- Carries the rear rotor bearing of a 100 mm servo motor, with the holding brake behind it.
- Datum: the ring-shaped seat inside the aluminium motor body; rearward is positive.
- Body: 90 mm bore behind the seat; four M4 threads, 10.5 deep, at (±20.5, ±35.5) from the axis.
- Bearing 6203 (17 x 40 x 12): front face at 1 mm. Its outer ring must slide. A wave spring, 1.9 high when fitted, pushes it forward with 70 N.
- Brake: 72 mm across, mounting face at 20 mm, three M4 screws on a 64 mm circle, one straight below the axis, reaching 8 mm in.
- The 17 mm shaft passes through.
- Brake and encoder leads run forward 39.5 mm above the axis, in a band 9 mm wide.
- Load: 8 N m of brake torque. Dry, warm motor interior.
- 2,000 a year.

The bearing must run true to the body and still slide, so the seat and the rim are turned in one chucking. I use 6061 bar: it expands with the aluminium body, and a round part needs no die.

The rim is 89.92 mm, an easy fit in the 90 bore. The bearing seat is 40.01 mm and 14.9 deep: 1 mm of set-back, 12 of bearing and 1.9 of spring. That leaves a floor 5.1 mm thick for the spring to push on, with a 22 mm hole that clears the shaft by 2.5 all round.

A 7 mm web takes the four body screws. Behind it a 72 mm hub, as wide as the brake, runs to 20 mm and carries the brake's threads, 9.5 deep. Each brake screw sees only 8 / (3 × 0.032) = 83 N. A notch 12 mm wide, with its floor 36.5 mm from the axis, lets the leads through the web just outside the hub.

The part in build123d (millimetres):

```python
"""Rear shield."""

import math
from collections import namedtuple
from build123d import *

PITCH = {2.5: 0.45, 3: 0.5, 4: 0.7, 5: 0.8, 6: 1, 8: 1.25, 10: 1, 12: 1.75}  # metric coarse, except M10, which is fine
Holes = namedtuple("Holes", "name face at d depth tapped through head sink", defaults=(False, False, None, None))
Via = namedtuple("Via", "d z")


def circle_of(diameter, count, first=0):
    turns = [math.radians(first + 360 * k / count) for k in range(count)]
    return [(diameter / 2 * math.cos(a), diameter / 2 * math.sin(a)) for a in turns]


def both_sides(*points):
    return [(x, side * y) for x, y in points for side in (1, -1)]


def from_above(z):
    return Plane.XY.offset(z)


MILLED_PLAY = 0.08
REAR_BORE = 90
SHIELD_SCREWS = both_sides((20.5, 35.5), (-20.5, 35.5))
REAR_BEARING, REAR_BEARING_Z, WAVE_HIGH = (17, 40, 12), 1, 1.9  # 6203 and its spring
SHIELD_WEB, SHIELD_LENGTH, SHIELD_HUB = 7, 20, 72  # the brake is screwed to the hub's back
SHIELD_FLOOR = REAR_BEARING_Z + REAR_BEARING[2] + WAVE_HIGH
SHIELD_NOTCH = (12, 36.5)  # for the leads of brake and encoder: width, floor
BRAKE_SCREWS = circle_of(64, 3, 270)
SHIELD_OUT = [(REAR_BORE - MILLED_PLAY, 0, 0.6), (REAR_BORE - MILLED_PLAY, SHIELD_WEB, 0.3), (SHIELD_HUB, SHIELD_WEB), (SHIELD_HUB, SHIELD_LENGTH, 0.3)]
SHIELD_IN = [(REAR_BEARING[1] + 0.01, 0, 0.5), (REAR_BEARING[1] + 0.01, SHIELD_FLOOR), (22, SHIELD_FLOOR), (22, SHIELD_LENGTH)]
SHIELD_HOLES = [
    Holes("body screws", from_above(SHIELD_WEB), SHIELD_SCREWS, 4.5, SHIELD_WEB, through=True),
    Holes("brake screws", from_above(SHIELD_LENGTH), BRAKE_SCREWS, 4, 9.5, tapped=True),
]


def contour(corners):
    """Corners (diameter, z) or (diameter, z, chamfer) of a closed turned section, as points (diameter, z)."""
    points = []
    for k, (d, z, *size) in enumerate(corners):
        for near in (corners[k - 1], corners[(k + 1) % len(corners)]) if size else ():
            share = size[0] / math.hypot((near[0] - d) / 2, near[1] - z)
            points.append((d + share * (near[0] - d), z + share * (near[1] - z)))
        points += [] if size else [corners[k]]
    return points


def closed(outside, inside=None):
    """The section between an outside and a bore, both listed along z; without a bore the piece is solid."""
    return outside + (inside or [(0, outside[0][1]), (0, outside[-1][1])])[::-1]


def section(outside, inside=None):
    corners = contour(closed(outside, inside))
    points = [(d / 2, z) for d, z in corners + corners[:1]]
    with BuildSketch(Plane.XZ) as sketch:
        with BuildLine():
            for k, corner in enumerate(corners):
                if isinstance(corner, Via):
                    ThreePointArc(points[k - 1:k + 2])
                elif points[k] != points[k + 1] and not isinstance(corners[(k + 1) % len(corners)], Via):
                    Line(points[k:k + 2])
        make_face()
    return sketch.sketch


def drilled_depth(holes):
    return holes.depth + (2.5 * PITCH[holes.d] if holes.tapped and not holes.through else 0)


def drill(*sets):
    """Cuts sets of holes into the part that is being built."""
    for holes in sets:
        core, deep = holes.d - PITCH[holes.d] if holes.tapped else holes.d, drilled_depth(holes)
        wall = [(0, -deep - (0 if holes.through else 0.3 * core)), (core, -deep), (core, -holes.depth), (holes.d, -holes.depth)]
        if holes.head:
            wall += [(holes.d, -holes.head[1]), (holes.head[0], -holes.head[1]), (holes.head[0], 0)]
        else:
            wall += [(holes.d, (holes.d - holes.sink) / 2), (holes.sink, 0)] if holes.sink else [(holes.d, 0)]
        with BuildPart() as cutter:
            revolve(section(wall), Axis.Z)
        with Locations(*seats(holes, 0)):
            add(cutter.part, mode=Mode.SUBTRACT)


def seats(holes, deep=None):
    """Where the screws of a set of holes bear."""
    deep = (holes.head[1] if holes.head else 0) if deep is None else deep
    return [Location(holes.face) * Pos(x, y, -deep) for x, y in holes.at]


def shield_notch():
    with BuildSketch() as notch:
        with Locations((0, SHIELD_NOTCH[1] + 10)):
            RectangleRounded(SHIELD_NOTCH[0], 20, SHIELD_NOTCH[0] / 2 - 0.5)
    return notch.sketch


with BuildPart() as shield:
    revolve(section(SHIELD_OUT, SHIELD_IN), Axis.Z)
    extrude(shield_notch(), SHIELD_WEB, mode=Mode.SUBTRACT)
    drill(*SHIELD_HOLES)

result = shield.part
```
